The front castor of our barn robot needs a seat under the deck. The deck's underside is 265 mm above the floor, and the castor's top plate has to sit at 245 mm.

That plate measures 135 by 110 mm, is 6 mm thick, and has four holes for M10 bolts on 105 by 80 mm. One fitter puts the bolts in from below. The castor carries up to 2.5 kN on a downhill ramp, and its wheel trails 45 mm behind the swivel axis, so the seat also sees 113 Nm. Ballast leaves a space 320 mm wide, centred on the castor, and the deck ends 120 mm in front of the swivel axis. Wet floor with ammonia; 400 a year.

The seat has to fill 265 - 245 = 20 mm, so it is one solid plate of that thickness, laser-cut from S235 and welded to the deck.

The full 20 mm also gives the threads. Four M10 holes are tapped straight into the plate, so nobody has to hold nuts above the deck. A 25 mm bolt passes the castor's 6 mm plate and has 19 mm of thread, nearly two diameters.

The outline is 160 by 135 mm with 10 mm corners. It stands 12.5 mm outside the castor's plate all round, so the whole plate bears on it under the 113 Nm, and each thread has 27.5 mm to the nearest edge. It stays well inside the 320 mm between the ballast. Powder coating follows after welding.

The model, in OpenSCAD:

```openscad
// Castor pad. The origin lies on the swivel axis in the pad's underside, 245 mm above the floor; x runs across the robot, z up to the deck.

$fn = 96;

DECK_Z = 265;
CASTOR_H = 245;
CASTOR_PLATE = [135, 110];
CASTOR_BOLTS = [105, 80];

module corners(w, l) {
    for (i = [-1, 1], j = [-1, 1])
        translate([i * w / 2, j * l / 2])
            children();
}

module rounded_rectangle(w, l, r) {
    offset(r = r)
        square([w - 2 * r, l - 2 * r], center = true);
}

module pad() {
    difference() {
        rounded_rectangle(CASTOR_PLATE[0] + 25, CASTOR_PLATE[1] + 25, 10);
        corners(CASTOR_BOLTS[0], CASTOR_BOLTS[1])
            circle(d = 10);
    }
}

linear_extrude(height = DECK_Z - CASTOR_H)
    pad();
```
